- Fixed base of a steered drive wheel, bolted under a vehicle chassis. Positions are from the steering axis, in mm.
- Chassis: lies on the top face. M10 bolts come down at (±90, 0), (±90, 100), (0, 100) and (−80, −65).
- Below, on the axis: a bearing ring, Ø120 outside, with eight M6 threads on Ø100, the first at 22.5°. A 4 mm pin stands 5 mm out of it at (0, −50), and its grease way opens at (0, 50), under an M6 grease nipple that screws into the plate.
- A Ø162 gear turns 5 mm under the plate.
- On top, on the axis: a motor with a Ø50 × 3 pilot and four M5 clearance holes on Ø70, at 45°.
- On top at (72.1, −72.1): a Ø60 reducer with a Ø40 × 3 pilot and four M5 threads on Ø52, at 0°. Its pinion meshes with the gear below.
- An M12 × 1 sensor looks down at (0, −71.5). It screws into the plate, and both its locknuts lie on top.
- Load: 3,000 N upward and 216 N·m of tilt.
- 400 a year.

The plate ties two motors, a bearing and a chassis together, and its bores set the steering gears' centre distance. It is a 12 mm S355 blank, laser-cut. The Ø50 and Ø40 bores and the Ø120 × 1.5 recess for the bearing ring are all bored from below in one set-up, so the 102 mm between the axes doesn't depend on turning the plate over.

The outline is 210 × 220 mm. It leaves 15 mm from the centres of the outermost chassis holes to the edge and just covers the reducer's foot.

The chassis holes are tapped M10 through the plate. Nuts underneath would hang beside the turning gear. The M6 heads sit in counterbores 6.5 mm deep, below the chassis face, with 4 mm of plate left between them and the recess.

The motor's M5 holes are tapped, since its own flange has clearance holes. The reducer's are clearance holes, bolted from below. All outside edges are broken 0.4 mm, and the plate is blackened.

The part in CadQuery (millimetres):

```python
"""Mounting plate."""

from math import cos, radians, sin
import cadquery as cq

LEAD = 0.5  # lead-in chamfer
EDGE = 0.4  # break of the cut edges that a hand meets
CLEAR = {4: 4.5, 5: 5.5, 6: 6.6}
COUNTERBORE = {4: 8, 5: 9.5, 6: 11}
MOTOR_PILOT = 50
MOTOR_PCD = 70
STEER_M = 1.5
RING_TEETH = 106
PINION_TEETH = 30
STEER_CENTRES, STEER_ANGLE = STEER_M * (RING_TEETH + PINION_TEETH) / 2, -45
INNER_D = 120
INNER_PCD = 100
INNER_PILOT = 1.5
PLUG_PIN = 4
PLUG_PIN_R = 50
PLUG_ANGLE = -90
GREASE_R = 50
PLATE_W = 210
PLATE_L = 220
PLATE_T = 12
PLATE_R = 5
CHASSIS_EDGE = 15
PLATE_BACK = PLATE_L - PLATE_W / 2
INNER_SCREW_SEAT = 5.5
CHASSIS_HOLES = [(s * (PLATE_W / 2 - CHASSIS_EDGE), y) for s in (-1, 1) for y in (0, PLATE_BACK - CHASSIS_EDGE)] + [(-80, -65)]
CHASSIS_HOLES += [(0, PLATE_BACK - CHASSIS_EDGE)]
CHASSIS_THREAD = 10  # tapped, for bolts that come down through the chassis: no nut or head hangs beside the ring gear
SWITCH_D = 12
SWITCH_R = 71.5
REDUCER_PILOT = 40
REDUCER_PCD = 52


def polar(r, angle):
    return r * cos(radians(angle)), r * sin(radians(angle))


def circle_of(pcd, count, start=0):
    return [polar(pcd / 2, start + 360 * k / count) for k in range(count)]


STEER_XY = polar(STEER_CENTRES, STEER_ANGLE)
SWITCH_XY = (0, -SWITCH_R)
GREASE_XY, PLUG_PIN_XY = (0, GREASE_R), polar(PLUG_PIN_R, PLUG_ANGLE)
INNER_SCREWS = circle_of(INNER_PCD, 8, 22.5)
MOTOR_SCREWS = circle_of(MOTOR_PCD, 4, 45)
REDUCER_BOLTS = [(STEER_XY[0] + x, STEER_XY[1] + y) for x, y in circle_of(REDUCER_PCD, 4)]


# the outline and both mouths of the chassis holes are chamfered together
plate = (
    cq.Workplane("XY", origin=(0, PLATE_BACK - PLATE_L / 2, 0))
    .box(PLATE_W, PLATE_L, PLATE_T, centered=(True, True, False))
    .edges("|Z")
    .fillet(PLATE_R)
    .faces(">Z")
    .workplane(origin=(0, 0, PLATE_T))
    .pushPoints(CHASSIS_HOLES)
    .hole(CHASSIS_THREAD)
    .faces("|Z")
    .edges()
    .chamfer(EDGE)
)
for centre, d in (((0, 0), MOTOR_PILOT), (STEER_XY, REDUCER_PILOT)):
    plate = plate.pushPoints([centre]).cskHole(d, d + 2 * LEAD, 90)
plate = plate.cut(cq.Workplane("XY").circle(INNER_D / 2).extrude(INNER_PILOT))  # centres the inner ring
plate = (
    plate.pushPoints(INNER_SCREWS)
    .cboreHole(CLEAR[6], COUNTERBORE[6], PLATE_T - INNER_SCREW_SEAT)
    .pushPoints(INNER_SCREWS)
    .cskHole(COUNTERBORE[6], COUNTERBORE[6] + 2 * EDGE, 90, depth=2 * EDGE)
)
for points, d in ((MOTOR_SCREWS, 5), (REDUCER_BOLTS, CLEAR[5]), ([SWITCH_XY], SWITCH_D), ([GREASE_XY], 6), ([PLUG_PIN_XY], CLEAR[PLUG_PIN])):
    plate = plate.pushPoints(points).hole(d)

result = plate
```
